Gears stacked in an open toy gearbox must stay in place before its cover goes on. This piece holds them, and 100,000 are needed yearly. Take x from the gearbox's middle plane, y aft and z up. Two 3.2 mm round spigots, 3 mm long, rise from shoulders at x 3.6, at y −14.8, z 11.4 and y 10.3, z 12. A 1.5 mm axle pin at y −7.3, z 21.2 ends at x 7.2 and needs support. On it runs a 17 mm crown wheel whose flat face lies at x 4.2; a motor pinion pushes it this way with less than 0.1 N, and its mesh depends on that position. A 2.4 mm axle turns freely at y −3.2, z 11, carrying a wheel whose face lies at x −0.4 and must not drift right. The cover's bearing cup begins at x 10.1. A child fits the piece by hand.

Three points need joining, the two spigots and the axle pin, so the plate is a rounded triangle. It is an ABS moulding with a 1.2 mm floor and a raised rim, which is stiffer than a flat plate of the same mass.

The holes for the spigots are hexagons 3.1 mm across flats. The round spigots crush only the flats, so hand force is enough and small errors in size matter less.

The axle pin sits in a blind boss. The boss's face at x 4.25 takes the crown wheel's thrust and sets its mesh with the motor pinion.

A sleeve round the lower axle reaches to x −0.2 and keeps the second wheel in place. Its 2.7 mm bore leaves the axle free. It is only 4.5 mm across at its end because the crown wheel's rim passes 2.5 mm from the axle's centre, which leaves 0.2 mm. Its other end stops just short of the cover's cup, which holds the carrier down.

The model, in FreeCAD:

```python
"""Gear carrier, drawn with Z along the gearbox's x, X along its y (aft) and Y along its z (up), from the same origin."""

import FreeCAD as App
import Part
from FreeCAD import Vector
from math import cos, radians, sin, tan

DRAFT = 0.7
RIM = 1.2
RIB = 1.0
EDGE_R, LEAD = 0.4, 0.3  # broken edges and lead-in chamfers
END_PLAY = 0.2
SLIP = 0.05
RUN = 0.15  # play of a wheel or hub in its bearing
CRUSH = 0.1
AXLE_Y = -3.2
AXLE_Z = 11
AXLE_D = 2.4
AXLE_WAY = AXLE_D + 2 * RUN
CUP_X = 11.3
HUB_D = 4.5
MODULE = 0.5
CROWN_PINION, SECOND_TEETH = 9, 35
CENTRES, UPPER_ANGLE = MODULE * (CROWN_PINION + SECOND_TEETH) / 2, 112
UPPER_Y, UPPER_Z = AXLE_Y + CENTRES * cos(radians(UPPER_ANGLE)), AXLE_Z + CENTRES * sin(radians(UPPER_ANGLE))
UPPER_D, UPPER_L, UPPER_X, UPPER_BOSS_D = 1.5, 20, -12.8, 4  # ISO 2338 pin
CROWN_X = 4.2
SECOND_X = -0.4
CARRIER_POSTS = {(-14.8, 11.4): 200, (10.3, 12): -20}  # each spigot's place (y, z); the angles belong to the gearbox body and aren't used here
CARRIER_X, CARRIER_PLATE_X, CARRIER_END_X, CARRIER_R = 3.6, 5.8, 8.8, 3.1
SPIGOT_D = 3.2
SLOPE = tan(radians(DRAFT))


def rod(place, d, start, end):
    """A plain pin or hole along Z."""
    return Part.makeCylinder(d / 2, abs(end - start), Vector(*place, min(start, end)))


def cone(place, d_start, d_end, start, end):
    """A cone along Z."""
    low, high = (d_start, d_end) if end > start else (d_end, d_start)
    return Part.makeCone(low / 2, high / 2, abs(end - start), Vector(*place, min(start, end)))


def boss(place, d, root, tip):
    """A drafted boss or cored hole along Z, d across at its tip."""
    return cone(place, d + 2 * SLOPE * abs(tip - root), d, root, tip)


def round_boss(place, d, root, tip, radius=EDGE_R):
    """A drafted boss along Z whose tip has a rounded edge."""
    plain = boss(place, d, root, tip)
    circles = [e for e in plain.Edges if isinstance(e.Curve, Part.Circle)]
    return plain.makeFillet(radius, [min(circles, key=lambda e: e.Curve.Radius)])


def lead_in(place, d, mouth, way, size=LEAD):
    """The chamfer of a hole that runs from its mouth along way."""
    return cone(place, d + 2 * size, d - 2 * size, mouth, mouth + 2 * size * way)


def hexagon(place, flats, start, end):
    """A hexagonal prism along Z, with a corner on +X."""
    r = flats / 2 / cos(radians(30))
    points = [Vector(place[0] + r * cos(radians(60 * i)), place[1] + r * sin(radians(60 * i)), start) for i in range(6)]
    return Part.Face(Part.makePolygon(points + points[:1])).extrude(Vector(0, 0, end - start))


def carrier_outline(z, inset=0):
    points = [Vector(y, x, 0) for y, x in [*CARRIER_POSTS, (UPPER_Y, UPPER_Z)]]
    triangle = Part.Face(Part.makePolygon(points + points[:1]))
    return triangle.makeOffset2D(CARRIER_R - inset).translated(Vector(0, 0, z))


def make_gear_carrier():
    depth = CARRIER_END_X - CARRIER_PLATE_X
    floor = CARRIER_PLATE_X + RIM
    root = carrier_outline(CARRIER_PLATE_X).Faces[0].OuterWire
    rim = carrier_outline(CARRIER_END_X, SLOPE * depth).Faces[0].OuterWire
    plate = Part.makeLoft([root, rim], True, True)
    plate = plate.cut(carrier_outline(floor, RIB).extrude(Vector(0, 0, depth - RIM)))
    plate = plate.makeFillet(EDGE_R, [e for e in plate.Edges if abs(e.CenterOfMass.z - floor) < SLIP])

    bosses, holes = [], []
    for post in CARRIER_POSTS:
        bosses += [
            round_boss(post, 2 * CARRIER_R - 2 * SLOPE * (CARRIER_PLATE_X - CARRIER_X), CARRIER_PLATE_X, CARRIER_X, LEAD),
            rod(post, 2 * CARRIER_R - RIB / 2, CARRIER_PLATE_X, CARRIER_END_X),
        ]
        # Hexagon holes, whose flats the round spigots crush
        holes += [
            lead_in(post, SPIGOT_D, CARRIER_X, 1),
            hexagon(post, SPIGOT_D - CRUSH, CARRIER_X, CARRIER_END_X),
        ]

    # Blind seat of the upper axle; its face takes the crown wheel's thrust and sets the depth of its mesh
    upper = (UPPER_Y, UPPER_Z)
    bosses += [
        boss(upper, UPPER_BOSS_D, CARRIER_PLATE_X, CROWN_X + SLIP),
        rod(upper, UPPER_BOSS_D + RIB / 2, CARRIER_PLATE_X, CARRIER_END_X),
    ]
    holes += [
        rod(upper, UPPER_D + SLIP, CROWN_X, UPPER_X + UPPER_L + RIB / 2),
        lead_in(upper, UPPER_D + SLIP, CROWN_X + SLIP, 1),
    ]

    # Sleeve round the output axle: one end keeps the second wheel in mesh, and the cover's cup holds the other down
    axle = (AXLE_Y, AXLE_Z)
    bosses += [
        boss(axle, HUB_D, CARRIER_PLATE_X, SECOND_X + END_PLAY),
        boss(axle, HUB_D + RIB / 2, CARRIER_PLATE_X, CUP_X - RIM - SLIP),
    ]
    holes += [
        rod(axle, AXLE_WAY, SECOND_X, CUP_X),
        lead_in(axle, AXLE_WAY, SECOND_X + END_PLAY, 1, END_PLAY),
    ]

    carrier = plate.multiFuse(bosses).removeSplitter()
    for hole in holes:
        carrier = carrier.cut(hole)
    return carrier.removeSplitter()


result = make_gear_carrier()
Part.show(result)
```
